Please design the floor beam of a hand-worked tile cutter, 2,000 a year. It lies on rough site floors, in grit and splashes.

Measure from its rear end, its centre line and the floor. Two posts, each 80 mm wide and 40 mm long, are welded on top at 40 mm height, with their outer faces 1,925 mm apart. Hinge plates are welded to both sides, 40 mm from the centre line and 24.5 to 36 mm up. An end stop needs four M5 threads in the top, at 1,750.5 and 1,790.5 mm, 29 mm either side of centre. A handle needs two in the left side, at 837 and 975 mm, 16 mm up. An 8 mm axle crosses at 1,897 mm, 28 mm up, with 55 mm wheels outside; the beam must tip forward onto them.

In the worst bending case, each post pulls up with 1,000 N while the tile presses down at mid-length.

The posts pull at 945 mm from the middle, so the beam sees 945 N m. I fold it from 2 mm S355 as an 80 × 40 mm channel, laser cut first, with an 18 mm lip turned in under each leg. The section modulus is then about 3,570 mm³ and the stress 265 MPa, against a yield of 355. A plain channel would reach about 560 MPa.

The lips leave a 44 mm slot, so the inside stays open for welding and coating. Inside bend radii equal the sheet thickness.

At the front the lower edge is cut away, rising from 6 mm to 28 mm over the last 40 mm, so the corner doesn't dig in when the beam tips onto its wheels. The M5 threads are clinch nuts in 6.4 mm holes, since 2 mm sheet is too thin to tap. The axle holes are 8.4 mm.

CAD program (CadQuery, mm):

```python
"""Base."""

import cadquery as cq

CLEARANCE = {3: 3.4, 3.5: 3.8, 4: 4.5, 5: 5.5, 6: 6.4, 8: 8.4, 10: 10.5}  # holes for screws
LENGTH, BASE_W, BASE_H = 1925, 80, 40
SHEET = 2
SIDE = BASE_W / 2
BASE_LIP, CLINCH_HOLE = 18, 6.4  # a lip is turned in under each leg, which doubles the base's strength in bending
RAKE_L, RAKE_H = 40, 28  # the base's front corners are cut away, so that it tips onto its wheels
STOP_Y = 1733
STOP_GAP = 42
STOP_D = 75
STOP_HOLES = [(8, -20), (8, 20)]
AXLE_Y = LENGTH - 28
AXLE_Z = 28
HANDLE_Y = 906
HANDLE_Z = 16
HANDLE_PITCH = 138
STOP_SCREWS = [(side * (STOP_GAP / 2 + x), STOP_Y + STOP_D / 2 + y) for side in (1, -1) for x, y in STOP_HOLES]
HANDLE_SCREWS = [(HANDLE_Y + side * HANDLE_PITCH / 2, HANDLE_Z) for side in (-1, 1)]

inside = (
    cq.Workplane("XZ", origin=(0, 0, BASE_H / 2))
    .rect(BASE_W - 2 * SHEET, BASE_H - 2 * SHEET)
    .extrude(-LENGTH)
    .edges("|Y")
    .fillet(SHEET)
)
opening = cq.Workplane("XZ").rect(BASE_W - 2 * BASE_LIP, BASE_H).extrude(-LENGTH)
rake = (
    cq.Workplane("YZ")
    .polyline([(LENGTH - RAKE_L, 0), (LENGTH, 0), (LENGTH, RAKE_H), (LENGTH - RAKE_L, 3 * SHEET)])
    .close()
    .extrude(SIDE, both=True)
)
# for self-clinching nuts M5
stop_holes = (
    cq.Workplane("XY", origin=(0, 0, BASE_H)).pushPoints(STOP_SCREWS).circle(CLINCH_HOLE / 2).extrude(-SHEET)
)
handle_holes = (
    cq.Workplane("YZ", origin=(-SIDE, 0, 0)).pushPoints(HANDLE_SCREWS).circle(CLINCH_HOLE / 2).extrude(SHEET)
)
axle_holes = cq.Workplane("YZ").center(AXLE_Y, AXLE_Z).circle(CLEARANCE[8] / 2).extrude(SIDE, both=True)

base = (
    cq.Workplane("XZ", origin=(0, 0, BASE_H / 2))
    .rect(BASE_W, BASE_H)
    .extrude(-LENGTH)
    .edges("|Y")
    .fillet(2 * SHEET)
    .cut(inside)
    .cut(opening)
    .cut(rake)
    .cut(stop_holes)
    .cut(handle_holes)
    .cut(axle_holes)
)

result = base
```
